The back of a chuck needs closing against chips, and the same part must stop its gear ring from floating rearward. Make 3,000 a year.

Measure forward from the mounting face. A back plate's spigot fills the first 4.5 mm. The body's recess is 165 across to a ledge at 7.2; inside that is a 153 cavity. A central hub, 93.96 outside and 65 bore, ends at 15 and has three M5 threads on an 82 circle, at 30°, 150° and 270°. The screws are M5 × 16 pan heads, 9.5 across and 3.7 high.

The ring's plain land faces you at 41.5, from 95 to 108 across. It needs 0.1 mm of clearance there. Two pinions lie at 0° and 180°, axis at 27.5: shafts of 15.94 out to radius 54, then conical teeth, growing from 12.7 to 17.6 in radius at 74.5. Bar of 64 passes through the middle.

One casting does both jobs: a disc for the shield and a long collar for the ring. Cast iron, sand cast and then turned, gives that shape with little to cut away.

The disc is 163.5 across. Its lip stops 0.2 short of the ledge and its 152 spigot enters the cavity, so a chip meets a narrow, stepped gap. It thins from 6 mm at the collar to 3.5 at the spigot's edge, because the pinions' teeth grow outward and need the room.

The collar, 94.4 to 106 across, clears the hub and ends at 41.4, which leaves the 0.1 asked for. Two notches let the pinion shafts through. They are 19 wide at the bottom and clear the shafts by at least 1.5, with 3° of draft and 6 mm corners so that they can be cast.

The cover seats on the hub's end. Counterbores 4.5 deep sink the screw heads 0.8 below the back.

CAD program (FreeCAD, mm):

```python
"""Cover."""

from math import cos, radians, sin, tan

import FreeCAD as App
import Part
from FreeCAD import Vector

BREAK = 0.5
FLOAT = 0.15
RECESS_H = 5
MOUNT_ANGLES = (30, 150, 270)  # of the cover screws
HUB_D = 94
HUB_Z = 15
CAVITY_D, CAVITY_Z, FLOOR_Z = 153, 7.2, 56
PILOT_D = 16
LAND_Z = 41.5
COVER_D, COVER_BORE = 163.5, 65.5
SCREW_CIRCLE = 82
SCREW_CBORE = 11
SCREW_CBORE_H = 4.5
SCREW_HOLE = 5.5
COVER_RIM_T, COVER_WEB_T = 3.5, 6
SPIGOT_D, LIP_Z = CAVITY_D - 1, CAVITY_Z - 0.2  # it enters the cavity, and its lip closes on the body's ledge
COLLAR_D, COLLAR_BORE, COLLAR_END = 106, HUB_D + 0.4, LAND_Z - 2 * FLOAT / 3  # it holds the scroll forward
NOTCH_W, NOTCH_Z, NOTCH_R, NOTCH_DRAFT = PILOT_D + 3, 18, 6, 3


def radial(r, angle, z):
    return Vector(r * cos(radians(angle)), r * sin(radians(angle)), z)


def turned(*points):
    """Revolves an outline in the XZ plane."""
    outline = [Vector(x, 0, z) for x, z in points]
    face = Part.Face(Part.makePolygon(outline + outline[:1]))
    return face.revolve(Vector(0, 0, 0), Vector(0, 0, 1), 360)


def cover_notches():
    """Cast into the collar, where the pinions' pilots pass."""
    top = NOTCH_W / 2 + (FLOOR_Z - NOTCH_Z) * tan(radians(NOTCH_DRAFT))
    points = [(-NOTCH_W / 2, NOTCH_Z), (NOTCH_W / 2, NOTCH_Z), (top, FLOOR_Z), (-top, FLOOR_Z)]
    outline = [Vector(-COVER_D / 2, y, z) for y, z in points]
    notches = Part.Face(Part.makePolygon(outline + outline[:1])).extrude(Vector(COVER_D, 0, 0))
    bottom = [e for e in notches.Edges if e.BoundBox.ZMax < NOTCH_Z + 1 and e.BoundBox.XLength > NOTCH_W]
    return notches.makeFillet(NOTCH_R, bottom)


r, bore, collar, seat = COVER_D / 2, COVER_BORE / 2, COLLAR_D / 2, COLLAR_BORE / 2
cover = turned((bore + BREAK, RECESS_H), (r - BREAK, RECESS_H), (r, RECESS_H + BREAK), (r, LIP_Z), (SPIGOT_D / 2, LIP_Z),
               (SPIGOT_D / 2, RECESS_H + COVER_RIM_T), (collar, RECESS_H + COVER_WEB_T), (collar, COLLAR_END), (seat, COLLAR_END),
               (seat, HUB_Z), (bore, HUB_Z), (bore, RECESS_H + BREAK))
cover = cover.cut(cover_notches())
for angle in MOUNT_ANGLES:
    base = radial(SCREW_CIRCLE / 2, angle, RECESS_H)
    cover = cover.cut(Part.makeCylinder(SCREW_HOLE / 2, HUB_Z - RECESS_H, base))
    cover = cover.cut(Part.makeCylinder(SCREW_CBORE / 2, SCREW_CBORE_H, base))

result = cover.removeSplitter()
Part.show(result)
```
